The end stop of a robot's swing axis slides along a slot in a steel plate and hangs from two necks that come up through it. Each neck needs a piece on top that keeps it from falling through.

- Plate: 15.9 mm thick, slot 30.8 mm wide, greased.
- Neck: 30 mm across the slot, 12.7 mm along it, its top level with the plate's when the stop hangs. Two M6 threads, 14 mm deep, stand 8 mm either side of the slot's centre line.
- The necks are 94.7 mm apart.
- Toward the swing axis, the nearest fixed piece is 37 mm from the slot's centre line. Parts of the turning robot pass 12 mm above the plate.
- The whole stop weighs about 1.6 kg. Blows pass below the plate and do not load this piece.
- It slides up to 218 mm each time the robot swings from one end of its range to the other.
- 800 a year.

Each cap carries only about 8 N, so its size comes from the slot and the screws. I cut it by laser from 7.94 mm S355 plate, countersink it and blacken it. Paint would rub off on the sliding face.

It is 58 mm long across the slot: 24 mm to one side of the centre line and 34 mm to the other. It thus rests on the plate by 8.6 mm and 18.6 mm, and stays 3 mm short of the fixed piece. Along the slot it is 24 mm wide, nearly twice the neck, so that it doesn't rock. The corners have a radius of 6 mm.

Two countersunk M6 screws leave a flat top and keep the cap from turning. The countersink is 3.5 mm deep, which leaves 4.4 mm of full hole below it. A 20 mm screw then reaches 12 mm into the neck.

The model, in build123d:

```python
"""Stop cap."""

import math
from collections import namedtuple
from build123d import *

PITCH = {3: 0.5, 4: 0.7, 5: 0.8, 6: 1, 8: 1.25, 10: 1.5, 12: 1.75, 16: 2, 24: 3}
CLEAR = {3: 3.4, 4: 4.5, 5: 5.5, 6: 6.6, 8: 9, 10: 11, 12: 13.5, 16: 17.5, 24: 26}
STOP_CAP, STOP_CAP_THICK, STOP_CAP_SCREWS = (-12, 12, -24, 34), 7.94, ((0, -8), (0, 8))
Drilling = namedtuple("Drilling", "at way d depth kind pitch")
HERE = Location()
CUT = Mode.SUBTRACT
SINK = {CLEAR[6]: 13.6, 24: 36}  # the countersink of each hole that has one


def oblong(x0, x1, y0, y1, radius=0):
    return (x0, y0, radius), (x1, y0, radius), (x1, y1, radius), (x0, y1, radius)


def outline(corners):
    """A flat face through corners (x, y) or (x, y, radius)."""
    if sum(a[0] * b[1] - a[1] * b[0] for a, b in zip(corners, [*corners[1:], corners[0]])) < 0:
        corners = corners[::-1]
    points, ends, edges = [Vector(c[0], c[1]) for c in corners], [], []
    for k, (corner, point) in enumerate(zip(corners, points)):
        start = end = point
        if len(corner) > 2 and corner[2]:
            back, on = (points[k - 1] - point).normalized(), (points[(k + 1) % len(points)] - point).normalized()
            half, radius = math.radians(back.get_angle(on)) / 2, corner[2]
            start, end = (point + way * (radius / math.tan(half)) for way in (back, on))
            edges.append(Edge.make_three_point_arc(start, point + (back + on).normalized() * (radius / math.sin(half) - radius), end))
        ends.append((start, end))
    edges += [Edge.make_line(ends[k - 1][1], start) for k, (start, _) in enumerate(ends) if (ends[k - 1][1] - start).length > 1e-6]
    face = Face(Wire(edges))
    return face if face.normal_at().Z > 0 else -face


def half_section(profile):
    """The face of corners (radius, z), ready to revolve about z."""
    return Plane.XZ * outline(profile)


def prism(corners, z0, z1, frame=HERE, mode=Mode.ADD):
    extrude(frame * Pos(0, 0, z0) * outline(corners), z1 - z0, dir=Plane(frame).z_dir, mode=mode)


def holes(points, z0, z1, d, kind="drill", frame=HERE, pitch=0):
    """Holes from z0 to z1. kind: drill, sunk, ream, tap, or flat for a counterbore or spot face."""
    way = Plane(frame).z_dir * math.copysign(1, z1 - z0)
    pitch = (pitch or PITCH[d]) if kind == "tap" else 0
    return [Drilling((frame * Pos(x, y, z0)).position, way, d, abs(z1 - z0), kind, pitch) for x, y in points]


def pilot_of(hole):
    """Diameter and depth of the drill that opens a hole."""
    if hole.kind == "tap":
        return round(hole.d - hole.pitch + 0.001, 1), hole.depth + 2.5 * hole.pitch
    if hole.kind == "ream":
        return (hole.d - 0.2 if hole.d <= 13 else math.ceil(hole.d * 2 - 1.15) / 2), hole.depth
    return hole.d, hole.depth


def drill(table):
    """Cuts a table of holes, with the points that the drills leave."""
    for flat in (True, False):
        tools = []
        for hole in (h for h in table if (h.kind == "flat") == flat):
            d, depth = pilot_of(hole)
            mouth = [(SINK[d] / 2, -3), (SINK[d] / 2, 0), (d / 2, (SINK[d] - d) / 2)] if hole.kind == "sunk" else [(hole.d / 2, -3)]
            profile = [(0, -3), *mouth, (hole.d / 2, hole.depth)]
            profile += [(d / 2, hole.depth), (d / 2, depth)] if hole.kind == "tap" else [(d / 2, depth)] * (d < hole.d)
            profile += [(0, depth if flat else depth + 0.3 * d)]
            tools.append(Plane(hole.at, z_dir=hole.way) * Solid.revolve(half_section(profile), 360, Axis.Z))
        if tools:
            add(tools, mode=CUT)


STOP_CAP_HOLES = holes(STOP_CAP_SCREWS, STOP_CAP_THICK, -1, CLEAR[6], "sunk")

with BuildPart() as cap:
    prism(oblong(*STOP_CAP, 6), 0, STOP_CAP_THICK)
    drill(STOP_CAP_HOLES)

result = cap.part
```
